The robot's equipment box needs a removable left side, so that we can get at the electronics. It wraps round the front left corner.

Measure from the box's left face, its front face and the top plate. Fixed 2 mm sheets meet the opening flush: one on the front, with its edge 58.5 mm from the left face, and one on the left, with its edge 569 mm from the front face. The deck's top is 49 mm up and the lid's underside 663 mm. Under the opening the front sheet runs on to the corner, as high as the deck. The box frame's corner has a 12 mm radius, 2 mm inside the faces. Two rails stand 2 mm inside the left face, 100 and 500 mm back, with M4 threads 70 and 630 mm up.

A racking stand is 58 mm away on the left, or 38 mm when its cross slide has brought it nearest, so the cover has to leave toward the front. 40 a year.

Since the rails and frame lie 2 mm inside faces that must be flush, the sheet is 2 mm. I make it of 5052-H32, like a normal folded panel: laser-cut, bent once, powder coated. At about 2 kg one person handles it.

The bend has a 12 mm inside radius, so it lies round the frame's corner. That gives a long side of 568 mm and a short return of 57.5 mm, which stiffens the front edge and opens the corner fully when the cover is off. All seams to the fixed sheets, the deck and the lid are 1 mm, which makes the cover 612 mm high. At 613 mm its top edge would be level with the lid's underside, with no clearance, and the coating and a few tenths of tolerance could make it jam.

Four plain 4.5 mm holes meet the rails' threads. There are no hooks or tongues. The cover moves about 20 mm out and forward, then slides away to the front, inside the 38 mm that the stand leaves at its nearest.

The model, in build123d:

```python
"""Service cover, placed from the robot's origin: the box's left face is at x = -115, its front face at y = -300 and the top plate's upper side at z = 308."""

from build123d import *

CLEAR = {2.5: 2.9, 3: 3.4, 4: 4.5, 5: 5.5, 6: 6.6, 8: 9}
TOP_Z, TOP_T = 298, 10
DECK_Z = TOP_Z + TOP_T
BODY_Y = 300
BOX_LEFT = -115
BOX_LEFT_R = 14
BOX_TOP = 971
BOX_T = 2
SERVICE_X, SERVICE_END, SERVICE_SCREWS, SERVICE_SCREW_Z = -57, 268, (-200, 200), (378, 938)
DECK_H = 49
HIGH = (Align.CENTER, Align.CENTER, Align.MAX)


def outline(points, plane=Plane.XY):
    """A closed sketch through points; a third number rounds that corner, or chamfers it if negative."""
    if sum(a[0] * b[1] - b[0] * a[1] for a, b in zip(points, [*points[1:], points[0]])) < 0:
        points = points[::-1]
    with BuildSketch(plane) as sketch:
        Polygon(*[p[:2] for p in points], align=None)
        for x, y, size in (p for p in points if len(p) == 3 and p[2]):
            corner = sketch.vertices().sort_by_distance((x, y, 0))[0]
            fillet(corner, size) if size > 0 else chamfer(corner, -size)
    return sketch.sketch


def bent(path, t, plane=Plane.XY):
    """The section of a sheet of thickness t along its middle line; a corner's third number is its inside radius."""
    ways = [(Vector(*b[:2]) - Vector(*a[:2])).normalized() for a, b in zip(path, path[1:])]
    sides = [], []
    for k, p in enumerate(path):
        before, after = ways[max(k - 1, 0)], ways[min(k, len(ways) - 1)]
        mitre = Vector(-(before + after).Y, (before + after).X) / (1 + before.dot(after)) * t / 2
        for side, sign in zip(sides, (1, -1)):
            inside = before.cross(after).Z * sign > 0
            side.append((p[0] + sign * mitre.X, p[1] + sign * mitre.Y, p[2] + t * (not inside) if len(p) == 3 else 0))
    return outline(sides[0] + sides[1][::-1], plane)


def facing(point, way):
    """A place on a face whose z looks out along way."""
    return Plane(origin=point, z_dir=way).location


def drill(places, d, depth, above=0):
    with Locations(*[at * Pos(0, 0, above) for at in places]):
        Cylinder(d / 2, depth + above, align=HIGH, mode=Mode.SUBTRACT)


def service_path():
    y, left = BODY_Y - BOX_T / 2, BOX_LEFT + BOX_T / 2
    return [(SERVICE_X - 0.5, -y), (left, -y, BOX_LEFT_R - BOX_T), (left, SERVICE_END)]


def service_screws(x):
    return [facing((x, y, z), (-1, 0, 0)) for y in SERVICE_SCREWS for z in SERVICE_SCREW_Z]


low, high = DECK_Z + DECK_H + 1, BOX_TOP - 1  # a seam of 1 over the deck, and under the lid
with BuildPart() as cover:
    extrude(bent(service_path(), BOX_T, Plane.XY.offset(low)), high - low)
    drill(service_screws(BOX_LEFT), CLEAR[4], BOX_T)

result = cover.part
```
